One end of a robot's wrist turns in a reducer, which fixes its position along the axis. The other end has a hollow journal with a 6805 ball bearing (25 × 37 × 7) bonded to it. Design what holds that bearing in the forearm's prong.

Heights count outward from the prong's outer face, on the wrist's axis. The prong is 10 thick, with a 58 mm bore and four M4 threads on 68, at 45° to the forearm. The bearing lies from −2 to 5. The journal ends at 6 and carries leads out through its middle, with a rubber lip 20 across. Its flange, inside the prong's bore, is held by four screws, whose heads turn with it between radii of 20 and 27 and reach up to −5. A 5 mm gauge pin must pass into a reamed hole in the prong at radius 34, toward the elbow. The recess round the part leaves a radius of 41.

Radial load is up to 160 N. The bearing mustn't be loaded endways. We make 60 arms a year.

Since the reducer already fixes the wrist, this bearing must float. Its seat is bored 37.02, so the outer ring slides. The seat's shoulder lies at 5.5, half a millimetre beyond the bearing, and inward the bore is open. Small errors of length then load neither bearing.

The shoulder belongs to a lip with a 33.5 mm opening, which overlaps the edge of the outer ring and leaves journal, rubber and leads free. A collar 46 across carries it to a height of 8.

A spigot of 58, 4 long, centres the part in the prong and stays 1 mm clear of the turning screw heads. Its flange is 78 across and 5 thick and takes four M4 screws. A 5.5 mm hole in the flange lets the gauge pin through with play, so that the prong's reamed hole does the locating.

At 160 N strength is no question, and 6061-T6 is ample. Spigot and seat must run true to each other, so both are turned in one chucking, from the inner side; the holes are then drilled on the mill.

The model, in FreeCAD:

```python
"""Bearing support."""

import math
import FreeCAD as App
import Part
from FreeCAD import Vector


def polar(radius, angle):
    return radius * math.cos(math.radians(angle)), radius * math.sin(math.radians(angle))


def ring(circle, count, first=0):
    return [polar(circle / 2, first + 360 * k / count) for k in range(count)]


CLEARANCE = {3: 3.4, 4: 4.5, 5: 5.5, 6: 6.6, 8: 9, 10: 11}
FIT, LEAD_IN = 0.04, 0.5                                     # play that comes off a pilot; chamfer at its mouth
ZERO_PIN = 5                                                 # a gauge pin through reamed holes in prong and wrist finds the wrist's zero
BEND_ZERO = (-34, 0)
SUPPORT, SUPPORT_SPIGOT, SUPPORT_FLANGE, SUPPORT_SCREWS = 78, 58, 5, ring(68, 4, 45)
BEARING, BEARING_PLAY, BEARING_FLOAT = (25, 37, 7), 0.02, 0.5
SPIGOT_LENGTH = 4


def turned(profile):
    """Revolves a profile of (diameter, z) about Z."""
    points = [Vector(d / 2, 0, z) for d, z in profile]
    face = Part.Face(Part.makePolygon(points + points[:1]))
    return face.revolve(Vector(0, 0, 0), Vector(0, 0, 1), 360)


def bolted(places, size, top, depth):
    """Clearance holes, down from top."""
    return [Part.makeCylinder(CLEARANCE[size] / 2, depth, Vector(x, y, top - depth)) for x, y in places]


def support_profile():
    spigot, bore, lip, floor = SUPPORT_SPIGOT - FIT, BEARING[1] + BEARING_PLAY, BEARING[1] - 3.5, SUPPORT_FLANGE + BEARING_FLOAT
    return [(bore + 1, -SPIGOT_LENGTH), (spigot - 1, -SPIGOT_LENGTH), (spigot, LEAD_IN - SPIGOT_LENGTH), (spigot, 0), (SUPPORT, 0), (SUPPORT, SUPPORT_FLANGE), (bore + 9, SUPPORT_FLANGE),
            (bore + 9, SUPPORT_FLANGE + 3), (lip, SUPPORT_FLANGE + 3), (lip, floor), (bore, floor), (bore, LEAD_IN - SPIGOT_LENGTH)]


support = turned(support_profile())
support = support.cut(bolted(SUPPORT_SCREWS, 4, SUPPORT_FLANGE, SUPPORT_FLANGE))
support = support.cut(bolted([BEND_ZERO], ZERO_PIN, SUPPORT_FLANGE, SUPPORT_FLANGE))

result = support
Part.show(result)
```
